The left wing of a survey drone needs a raked, upswept end that also houses its navigation light.

Datum: the chord plane; x forward from the root leading edge, y left from the centre line, z up.
- The wing's skins, 0.8 mm thick above and 1.0 mm below, end at y = 2202, with the leading edge at x = −98 and the trailing edge at −383. The section is 12 % thick, with 2.5 % of camber at 40 % of the chord. The part is bonded into them.
- Inside the skins, the foam core ends at y = 2189, and the aileron's web and hinge take the space behind x = −303.
- At the hinge, x = −308, the skins give way to the aileron. It ends at y = 2200 and swings 20° each way.
- The tip may reach y = 2400 and should rise toward its end.
- A clear lens forms part of the leading edge. It is bounded by an upright cylinder of 31 mm radius about x = −112, y = 2270.
- A lamp's 2.5 mm lead comes from inside the wing to the lens.
- Air load at 3.5 g: about 40 N.
- Sun and rain; 40 a year.

Forty newtons is little, so a hollow shell with a 1.3 mm wall carries it. The sweep, the rise and the light's recess would take a complicated mould; sintered PA12 makes them in one piece without tools. Grey paint shields the nylon from sun and rain.

The chord shrinks from 285 mm to 22 mm while the tip rises by 37 mm. The last 30 mm or so of span is solid.

A spigot reaches 12 mm into the wing, 0.15 mm smaller than the skins' inner faces for glue, and stops ahead of the aileron's web. An opening through it passes the lead and lets the loose powder out.

The lens sits in a recess of 31 mm radius, closed toward the inside by a 2 mm wall. A small boss there has a 4 mm hole for the lead.

The model, in CadQuery:

```python
"""Wing tip left."""

import math
import cadquery as cq

NOSE, SWEEP, TAIL, TAPER = 14, 0.051, -566, 0.083  # edges at y = 0 and their slopes
THICK, CAMBER, SKIN = 0.12, 0.025, 0.8
GLUE = 0.15  # bond line
PLY_WEB = 3
PRINT_WALL = 1.2
TIP_Y = 2202
TIP_ROWS = ((TIP_Y, -98.3, -383.2, 0), (2240, -104, -380, 0), (2270, -116, -377, 1), (2296, -135, -374, 3),
            (2322, -159, -371, 6), (2345, -187, -371, 11), (2365, -225, -375, 18), (2380, -272, -380, 25),
            (2392, -328, -386, 32), (2400, -372, -394, 37))  # y, leading edge, trailing edge, rise
LENS_AT, LENS_R, LENS_WAY = (-112, 2270, 3), 31, 30
PLUG = 12  # how far a printed end reaches into the skins
HINGE_X = -308  # aileron hinge at the tip
KNUCKLE_R = 1.8


def faired(rows, count=900):
    """Rows at even steps, on curves that pass through the given ones and never overshoot them."""
    steps = [math.hypot(b[0] - a[0], max(abs(v - u) for u, v in zip(a[1:], b[1:]))) for a, b in zip(rows, rows[1:])]
    rates = [[(v - u) / h for u, v in zip(a, b)] for a, b, h in zip(rows, rows[1:], steps)]
    slopes = [rates[0], *([2 * p * q / (p + q) if p * q > 0 else 0 for p, q in zip(a, b)] for a, b in zip(rates, rates[1:])), rates[-1]]
    run, out = [sum(steps[:i]) for i in range(len(steps) + 1)], []
    for i in range(count):
        s = i * run[-1] / (count - 1)
        k = min(sum(r <= s for r in run), len(steps)) - 1
        t, h = (s - run[k]) / steps[k], steps[k]
        out.append(tuple((1 + 2 * t) * (1 - t) ** 2 * a + t * (1 - t) ** 2 * h * p + t * t * (3 - 2 * t) * b + t * t * (t - 1) * h * q
                         for a, b, p, q in zip(rows[k], rows[k + 1], slopes[k], slopes[k + 1])))
    return out


def nose_slope(fine, y):
    """The slope of the leading edge at y."""
    k = min(max(sum(row[0] < y for row in fine), 1), len(fine) - 1)
    return (fine[k][1] - fine[k - 1][1]) / (fine[k][0] - fine[k - 1][0])


def edges_at(y):
    return NOSE - SWEEP * y, TAIL + TAPER * y


def ordinate(u, side):
    """Height over chord of a NACA four-digit section at the fraction u of its chord."""
    half = 5 * THICK * (0.2969 * u ** 0.5 - 0.126 * u - 0.3516 * u ** 2 + 0.2843 * u ** 3 - 0.1036 * u ** 4)
    return side * half + CAMBER * (1 - ((u - 0.4) / (0.4 if u < 0.4 else 0.6)) ** 2)


def surface(y, side, out=0, end=1, edges=None, rise=0):
    """Points from the leading edge back, out from the skin's inner face."""
    front, rear = edges or edges_at(y)
    spot = lambda u: cq.Vector(front - u * (front - rear), y, rise + ordinate(u, side) * (front - rear))
    points = [spot(0) + cq.Vector(out, 0, 0)]
    for k in range(1, 21):
        u = end * (1 - math.cos(k * math.pi / 22)) / (1 - math.cos(20 * math.pi / 22))
        way = (spot(u + 1e-5) - spot(u - 1e-5)).normalized()
        points.append(spot(u) + cq.Vector(way.z, 0, -way.x) * (out * side))
    return points


def aerofoil(y, out, end=1, edges=None, rise=0):
    upper, lower = (surface(y, side, out, end, edges, rise) for side in (1, -1))
    points = upper[:0:-1] + lower
    skin = cq.Edge.makeSpline(points, parameters=list(range(len(points))))
    return cq.Wire.assembleEdges([skin, cq.Edge.makeLine(lower[-1], upper[-1])])


def panel_body(y0, y1, out, end=1):
    return cq.Workplane(obj=cq.Solid.makeLoft([aerofoil(y, out, end) for y in (y0, y1)], True))


def ahead_of(x):
    """The space at the tip's end wall from x forward."""
    return cq.Workplane("XY").box(100 - x, 40, 120, centered=(False, True, True)).translate((x, TIP_Y, 0))


def plug_room():
    """The opening through a spigot, for leads and to let the powder out."""
    room = panel_body(TIP_Y - PLUG - 1, TIP_Y + 3, -GLUE - PRINT_WALL, 0.8)
    return room.intersect(ahead_of(HINGE_X + 8))


def end_plug():
    """The tip's end wall, and the spigot on it that the skins are bonded to."""
    wall = panel_body(TIP_Y + GLUE * 2, TIP_Y + 2, SKIN - 0.3, 0.99)
    spigot = panel_body(TIP_Y - PLUG, TIP_Y + 1, -GLUE, 0.85)
    return wall.union(spigot.intersect(ahead_of(HINGE_X + KNUCKLE_R + PLY_WEB + 0.5)))


def tip_body(depth=0):
    fine, sections = faired(TIP_ROWS), []
    for y, front, rear, rise in faired(TIP_ROWS, 19)[:12 if depth else 19]:
        sweep = math.hypot(1, nose_slope(fine, y))
        if y == TIP_Y:
            y += 1 if depth else GLUE
        sections.append(aerofoil(y, SKIN - depth, 0.93 if depth else 1, (front - depth * (sweep - 1), rear), rise))
    return cq.Workplane(obj=cq.Solid.makeLoft(sections))


def lens_pocket(grow):
    return cq.Workplane("XY", origin=LENS_AT).circle(LENS_R + grow).extrude(40, both=True)


lamp_way = cq.Vector(math.cos(math.radians(LENS_WAY)), math.sin(math.radians(LENS_WAY)), 0)
LAMP = cq.Plane(origin=cq.Vector(LENS_AT) + lamp_way * (2 - LENS_R), xDir=(0, 0, 1), normal=lamp_way)

result = (
    tip_body()
    .cut(tip_body(PRINT_WALL + 0.1).cut(lens_pocket(2)))
    .cut(lens_pocket(0))
    .union(end_plug())
    .cut(plug_room())
    .union(cq.Workplane(LAMP).circle(4).extrude(-3))
    .cut(cq.Workplane(LAMP).circle(2).extrude(-8))
)
```
